Behind an aircraft's clear nose dome, one part closes the body and carries the stabilised camera. Datum: the dome's rim and axis; positions are left/up in mm.

- Dome: 117.2 mm inside at the rim, narrowing by 3° per side; four M2 screws at 45°, 3.5 mm from the rim. Rain must stay out.
- Body: 116.8 mm bore; a frame face 2.7 mm behind the rim with M3 threads at (±21.5, -39) and (±27, 32).
- Camera mounts: M3 studs at (±38, 20) and (±22, 39); 0.2 kg hangs 34 mm ahead, 6 N at landing.
- Camera controller: M2 on a 20 mm square about (-32, -5.5).
- Trim weights, up to 80 g: two 3.4 mm holes at (37.5, 4.5) and (37.5, -15.5).
- Leads pass at (0, -43), in a 12 mm bush.
- Mass here helps the balance. 200 a year.

Everything round shares the dome's axis, and weight is welcome this far forward. So the plate is turned from 6061 rather than printed, and the metal takes threads directly.

It is a shallow cup: a 4 mm web with a rim that reaches 12 mm into the dome and follows its 3° taper with 0.2 mm of play. A 116 mm pilot centres it in the body to within 0.4 mm.

The seal sits 8.5 mm from the dome's edge, further in than the screws. Water that creeps in along a screw thus stays outside it. The groove leaves about 1.15 mm for a 1.5 mm cord. The screw holes are blind, with some 1.5 mm of metal left before the 103 mm bore.

This seal guards only the dome. Round the pilot a gap of 0.4 mm each side leads from the seam into the body, and left open it would let rain in. The pilot therefore goes in with a bead of neutral-cure silicone all round, of the alkoxy kind, which is safe on polycarbonate. What squeezes out is wiped flush before the dome goes on. A plate that has to come out again is rocked loose, which tears the bead, and goes back with a new one.

The web is thick enough to tap M3 for the camera mounts and M2 for the controller, and to hold pressed studs for the weights. All holes are drilled in one jig.

CAD program (build123d, mm):

```python
"""Nose plate. The dome's spigot and the base of the gimbal. The O-ring keeps rain out of the dome, and the dome's screws end in blind holes on its wet side.
The dome breathes into the body through the cable bush."""

import math
from build123d import *

AXIS_Z, NOSE_R = 64, 60  # nose and propeller axis
SEAM_X = 66
SEAM_GAP = 0.2
NOSE_X = 63.5
NOSE_WEB = 4
NOSE_BORE = 103
NOSE_PILOT = 116  # fitted with a bead of silicone all round, which keeps rain out of the body
NOSE_SPIGOT = 12
NOSE_SCREWS = [(side * y, z) for y, z in ((21.5, 25), (27, 96)) for side in (-1, 1)]
BUSH_Z, BUSH_HOLE = 21, 12
TRIM_AT = (37.5, 58.5)
TRIM_PITCH = 20
STUD_D = 3
TRIM_STUDS = [(TRIM_AT[0], TRIM_AT[1] + side * TRIM_PITCH / 2) for side in (-1, 1)]
DOME_WALL = 1.4
DOME_DRAFT = 3
DOME_SCREW_AT = 3.5
ORING_AT = 8.5
ORING_BORE = 114
DAMPERS = [(side * y, z) for y, z in ((38, 84), (22, 103)) for side in (-1, 1)]
DRIVER_AT = (-32, 58.5)
DRIVER_HOLES = 20
DRIVER_SCREWS = [(DRIVER_AT[0] + i * DRIVER_HOLES / 2, DRIVER_AT[1] + j * DRIVER_HOLES / 2) for i in (-1, 1) for j in (-1, 1)]
M3_CLEAR = 3.4


def turned(points):
    """A solid of revolution about Z from its (radius, height) corners."""
    with BuildPart() as part:
        with BuildSketch(Plane.XZ):
            with BuildLine():
                Polyline(*points, close=True)
            make_face()
        revolve(axis=Axis.Z)
    return part.part


def groove_ring(radius, top, width):
    return turned([(radius, top), (radius + 2, top), (radius + 2, top - width), (radius, top - width)])


def dome_radius(along, inside=0.0):
    return NOSE_R - inside - along * math.tan(math.radians(DOME_DRAFT))


DOME_SCREWS = [Rot(0, 0, a) * Pos(dome_radius(DOME_SCREW_AT) + 0.1, 0, DOME_SCREW_AT) * Rot(0, 90 - DOME_DRAFT, 0) for a in (45, 135, 225, 315)]


def spigot_radius(along):
    return dome_radius(along, DOME_WALL + 0.2)


NOSE_BACK = NOSE_X - SEAM_X - SEAM_GAP
NOSE_FLOOR = NOSE_BACK + NOSE_WEB
NOSE_OUTSIDE = [(NOSE_PILOT / 2 - 0.5, NOSE_BACK), (NOSE_PILOT / 2, NOSE_BACK + 0.5), (NOSE_PILOT / 2, 0), (spigot_radius(0), 0),
                (spigot_radius(NOSE_SPIGOT - 1), NOSE_SPIGOT - 1), (spigot_radius(NOSE_SPIGOT - 1) - 0.7, NOSE_SPIGOT)]
NOSE_INSIDE = [(NOSE_BORE / 2 + 0.5, NOSE_SPIGOT), (NOSE_BORE / 2, NOSE_SPIGOT - 0.5), (NOSE_BORE / 2, NOSE_FLOOR)]
ORING_GROOVE, DOME_TAP, DOME_DRILL = (ORING_BORE / 2, ORING_AT + 1.1, 2.2), 4.2, 5.2
DOME_TAPS = [place * Pos(0, 0, -DOME_WALL - 0.3) for place in DOME_SCREWS]
on_nose = lambda points: [Pos(y, z - AXIS_Z, NOSE_FLOOR) for y, z in points]

with BuildPart() as plate:
    add(turned([(0, NOSE_BACK), *NOSE_OUTSIDE, *NOSE_INSIDE, (0, NOSE_FLOOR)]))
    add(groove_ring(*ORING_GROOVE), mode=Mode.SUBTRACT)
    with Locations(*DOME_TAPS):
        add(turned([(0, 1), (1, 1), (1, -DOME_TAP), (0.8, -DOME_TAP), (0.8, 0.5 - DOME_DRILL), (0, -DOME_DRILL)]), mode=Mode.SUBTRACT)  # M2
    for points, d in ((NOSE_SCREWS, M3_CLEAR), (DAMPERS, 3), (DRIVER_SCREWS, 2), (TRIM_STUDS, STUD_D), ([(0, BUSH_Z)], BUSH_HOLE)):  # M3 for the dampers, M2 for the driver
        with Locations(*on_nose(points)):
            Hole(d / 2, NOSE_WEB)

result = plate.part
```
